- One of three fingers that spread inside the 22 mm bore of a turned blank and lift it. 36 a year.
- Datum: gripper axis and the jaws' lower faces.
- Each jaw is 6 mm wide, reaches from 9 to 24.5 mm from the axis, and has M2.5 threads at 16.5 and 21.5 mm.
- When gripping, the bore's rim is 24 mm below the jaws, and the tips should be 10 mm inside.
- To let go, the jaws move 3 mm inward. The fingers must not meet.
- In a fault the column may sink 9 mm further. Only the tips may then enter the blank.
- Force: 95 N outward on each finger.
- Oily aluminium blanks, thousands of grips. The college wants to mill its own spares.

Sliding contact with blanks all day asks for a hard surface: C45, milled, hardened and blackened. The whole outline is cut lying flat, 6 mm thick like the jaw.

The finger is 34 mm long, 24 mm to the rim and 10 mm into the bore. Its slim tip is 25 mm long, so the shoulder stays 15 mm above the rim, and still 6 mm after a 9 mm fault.

The tip's outer face lies 10.58 mm from the axis, which puts its two edges on the 11 mm bore radius. Its inner face, at 5.5 mm, comes in to 2.5 mm on release; neighbours would touch at 1.7 mm.

The 4 mm screw flange bends most. Even if the whole moment reached the first 2.9 mm screw hole, the 3.1 mm of width left there would see 95 × 30.5 / (3.1 × 4² / 6) = 350 MPa, which hardened C45 bears. A 1.1 mm radius eases each inner corner.

The part in CadQuery (millimetres):

```python
"""Finger. The origin is on the gripper's axis; the tip's two outer edges bear in the part's bore."""

import math
import cadquery as cq

CLEAR = {2.5: 2.9, 3: 3.4, 4: 4.5, 5: 5.5, 6: 6.6}
PART_BORE = 22
JAW_W = 6
JAW_SCREWS = (16.5, 21.5)
FINGER_L, FINGER_BASE, FINGER_TIP, FINGER_IN, FINGER_OUT, FINGER_END = 34, 4, 25, 5.5, 13, 24.5

face = math.sqrt((PART_BORE / 2) ** 2 - (JAW_W / 2) ** 2)
step = FINGER_TIP - FINGER_L

finger = (
    cq.Workplane("XZ")
    .polyline([
        (FINGER_IN, 0),
        (FINGER_IN, -FINGER_L),
        (face - 1, -FINGER_L),
        (face, 1.5 - FINGER_L),
        (face, step),
        (FINGER_OUT, step),
        (FINGER_OUT, -FINGER_BASE),
        (FINGER_END, -FINGER_BASE),
        (FINGER_END, 0),
    ])
    .close()
    .extrude(JAW_W / 2, both=True)
)
for corner in ((face, 0, step), (FINGER_OUT, 0, -FINGER_BASE)):
    finger = finger.edges("|Y").edges(cq.selectors.NearestToPointSelector(corner)).fillet(1.1)

screws = (
    cq.Workplane("XY")
    .pushPoints([(x, 0) for x in JAW_SCREWS])
    .circle(CLEAR[2.5] / 2)
    .extrude(-FINGER_BASE)
)

result = finger.cut(screws)
```
